Inside a hand-tightened chuck, one ring turns the key's motion into the equal travel of six jaws. Depths are from the chuck's front face.

- It turns on a 46 mm hub, in a 71.8 mm cavity that begins 10.2 mm deep.
- A fixed sleeve, 46.2 mm inside and 50 mm outside, holds it from behind; the sleeve ends 20.1 mm deep.
- Three radial bevel pinions, 120° apart, axes 28 mm deep: 9 stub teeth, module 1.75, 30° pressure angle, pitch radius 7.875 mm at 34.125 mm from the chuck's axis.
- Jaw teeth: 10 to 12 mm deep, 2.3 mm thick, 4.5 mm pitch. Outer faces are curved to 22 mm radius, inner ones to 36 mm. Counter-clockwise from the front, each jaw's teeth sit 0.75 mm further out.
- Up to 20 N m on one pinion. The grip must hold once the key is out.
- Oiled; some grit gets in.
- 500 a year.

A spiral on the front and bevel teeth on the back do both jobs in one ring. It is turned from 42CrMo4, then the spiral is milled and the teeth cut. Nitriding hardens it without a quench, so the spiral stays true.

The pinions' pitch point gives 2 × 34.125 / 1.75 = 39 teeth. That divides by three, so all three pinions mesh alike. The key's 20 N m becomes 20 × 39/9 = 87 N m here.

The spiral climbs 4.5 mm a turn, about atan(4.5 / (2π × 25.1)) = 1.6° near its inner end, far below the friction angle, so it locks itself. Its rib is 2 mm thick in the jaws' 2.2 mm gaps. It is made of 60° arcs, each 0.75 mm larger in radius, that join smoothly. The smallest inner face has a 24.1 mm radius, so the jaws' 22 mm faces bear at their middle and not on their corners.

Between the two sets of roots at least 5.5 mm of solid ring remains. A 51 mm recess lets the sleeve reach its land inside the teeth. The ring is 9.75 mm thick there, in a space of 20.1 − 10.2 = 9.9 mm, with 0.15 mm of play.

The model, in FreeCAD:

```python
"""Scroll. Its origin is the apex of the bevel cones."""

import FreeCAD as App
import Part
from FreeCAD import Vector
from math import cos, pi, radians, sin, tan

FINE = 0.03
CHUCK_HUB_D = 46
JAWS = 6
PINION_ANGLES = (60, 180, 300)
SCROLL_D = 71.5
SCROLL_PITCH = 4.5
RIB_W = 2
RIB_START = 25.1
RIB_ARCS = 14
SCROLL_BORE = CHUCK_HUB_D + FINE  # ground to suit the hub that it goes on
RIB_STEP = SCROLL_PITCH / JAWS  # the spiral is drawn from six centres, one arc a jaw
RIB_TOP, RIB_ROOT, SCROLL_LAND, SCROLL_RECESS_D = 17.75, 15.75, 8, 51  # from the pinions' plane
MODULE, PINION_TEETH, SCROLL_TEETH, PRESSURE, BACKLASH = 1.75, 9, 39, 30, 0.2  # stub bevel teeth
PINION_R, SCROLL_R = MODULE * PINION_TEETH / 2, MODULE * SCROLL_TEETH / 2
ADDENDUM, DEDENDUM = 0.85 * MODULE, 1.05 * MODULE
PINION_FACE = (25.8, 34)
ORIGIN, Z_AXIS = Vector(0, 0, 0), Vector(0, 0, 1)


def polar(r, angle):
    return Vector(r * cos(radians(angle)), r * sin(radians(angle)), 0)


def spun(*corners):
    """Revolves an outline of (diameter, z) corners about z."""
    points = [Vector(d / 2, 0, z) for d, z in corners]
    outline = Part.Face(Part.makePolygon(points + points[:1]))
    return outline.revolve(ORIGIN, Z_AXIS, 360)


def spiral(aside=0):
    """Arcs along the middle of the scroll's rib, or beside it: (start, middle, end)."""
    arcs, span = [], 360 / JAWS
    for k in range(RIB_ARCS):
        centre, r = polar(RIB_STEP, span * (k + 0.5) + 90), RIB_START + k * RIB_STEP + aside
        arcs.append([centre + polar(r, span * (k + part)) for part in (0, 0.5, 1)])
    return arcs


def bevel_gaps(gap, apex_distance):
    """A tooth gap, drawn at the pitch circle, tapers toward the cones' apex at the origin."""
    wires = []
    for size in (PINION_FACE[0] - 1.5, PINION_FACE[1] + 2):
        points = [p * (size / apex_distance) for p in gap]
        wires.append(Part.makePolygon(points + points[:1]))
    return Part.makeLoft(wires, True, True)


def scroll_blank():
    slope = (PINION_R - ADDENDUM) / SCROLL_R / 2
    blank = spun((SCROLL_BORE, RIB_TOP), (SCROLL_D, RIB_TOP), (SCROLL_D, slope * SCROLL_D), (SCROLL_RECESS_D, slope * SCROLL_RECESS_D),
                 (SCROLL_RECESS_D, SCROLL_LAND), (SCROLL_BORE, SCROLL_LAND))
    return blank.rotated(ORIGIN, Z_AXIS, PINION_ANGLES[0])  # the seam falls in a tooth gap


def half_gap(depth):
    """Of the scroll's straight-sided teeth, at a depth under the pitch circle."""
    return MODULE * pi / 4 + BACKLASH / 2 - depth * tan(radians(PRESSURE))


gap = [Vector(SCROLL_R, side * half_gap(way * DEDENDUM), PINION_R + way * DEDENDUM)
       for side, way in [(-1, -1), (1, -1), (1, 1), (-1, 1)]]
gaps = bevel_gaps(gap, SCROLL_R)

# The rib has round ends
inner, middle, outer = spiral(-RIB_W / 2), spiral(), spiral(RIB_W / 2)
first_tip = middle[0][0] + polar(RIB_W / 2, -90)
last_tip = middle[-1][2] + polar(RIB_W / 2, RIB_ARCS * 360 / JAWS + 90)
arcs = inner + [(inner[-1][2], last_tip, outer[-1][2])]
arcs += [arc[::-1] for arc in outer[::-1]] + [(outer[0][0], first_tip, inner[0][0])]
rib = Part.Face(Part.Wire([Part.Arc(*points).toShape() for points in arcs]))
rib.translate(Vector(0, 0, RIB_ROOT))

# The groove between the rib's turns runs out past the rim and the top
groove_depth = RIB_TOP - RIB_ROOT + 1
groove = Part.makeCylinder(SCROLL_D / 2 + 2, groove_depth, Vector(0, 0, RIB_ROOT))
groove = groove.cut(rib.extrude(Vector(0, 0, groove_depth)))

scroll = scroll_blank().cut(groove)
scroll = scroll.cut([gaps.rotated(ORIGIN, Z_AXIS, PINION_ANGLES[0] + i * 360 / SCROLL_TEETH) for i in range(SCROLL_TEETH)])

result = scroll
Part.show(result)
```
